Two battery packs, each 195 mm long, 77 mm wide and 67 mm high and together 4.9 kg, slide side by side into a drone from the rear, onto a flat tray 160 mm wide, where a strap holds them down. One of these parts goes across the tray at each end of the packs, to let them ride in easily and then keep them from sliding out; M4 threads lie under the tray, 70 mm each side of the centre line. There is 76 mm of height over the tray, packs are changed many times a day with wet gloves, pesticide drips in, and 600 parts are needed a year.

Packs rub over this part all day, so it has to be slippery, soft enough to spare their cases and proof against the chemicals. HDPE is all three.

The shape is the same along its whole length, so it is sawn from bevelled strip to the tray's 160 mm. One side is a square face 6 mm high, which a pack drops behind. From the 12 mm wide top, the other side slopes down over 10 mm to an edge 1 mm thick. A pack climbs that ramp with a push and needs 73 mm of height, which leaves 3 mm.

A lower step would be easier to cross, but the strap can slacken and the face must still catch the pack. The same piece, turned round, serves at the far end.

Two 4.5 mm holes are countersunk from above, so no screw head stands where a pack slides.

CAD program (FreeCAD, mm):

```python
"""Pack stop. A pack rides in over the ramp and drops behind the square face, where the strap holds it down."""

import FreeCAD as App
import Part
from FreeCAD import Vector

BOTH = (-1, 1)
DOWN = Vector(0, 0, -1)
CLEAR = {3: 3.4, 4: 4.5}
TRAY_W = 160
STOP_SCREW_X = 70
STOP_W = 12
STOP_H = 6
STOP_RAMP = 10

STOP_SECTION = [(-STOP_W / 2, 0), (STOP_W / 2 + STOP_RAMP, 0), (STOP_W / 2 + STOP_RAMP, 1), (STOP_W / 2, STOP_H), (-STOP_W / 2, STOP_H)]

points = [Vector(-TRAY_W / 2, y, z) for y, z in STOP_SECTION]
section = Part.Face(Part.makePolygon(points + points[:1]))
stop = section.extrude(Vector(TRAY_W, 0, 0))

d = CLEAR[4]
tools = []
for s in BOTH:
    outside = Vector(s * STOP_SCREW_X, 0, STOP_H + 0.5)
    tools.append(Part.makeCylinder(d / 2, STOP_H + 1, outside, DOWN))
    tools.append(Part.makeCone(d + 0.5, 0.5, d, outside, DOWN))
for tool in tools:
    stop = stop.cut(tool)

result = stop.removeSplitter()
Part.show(result)
```
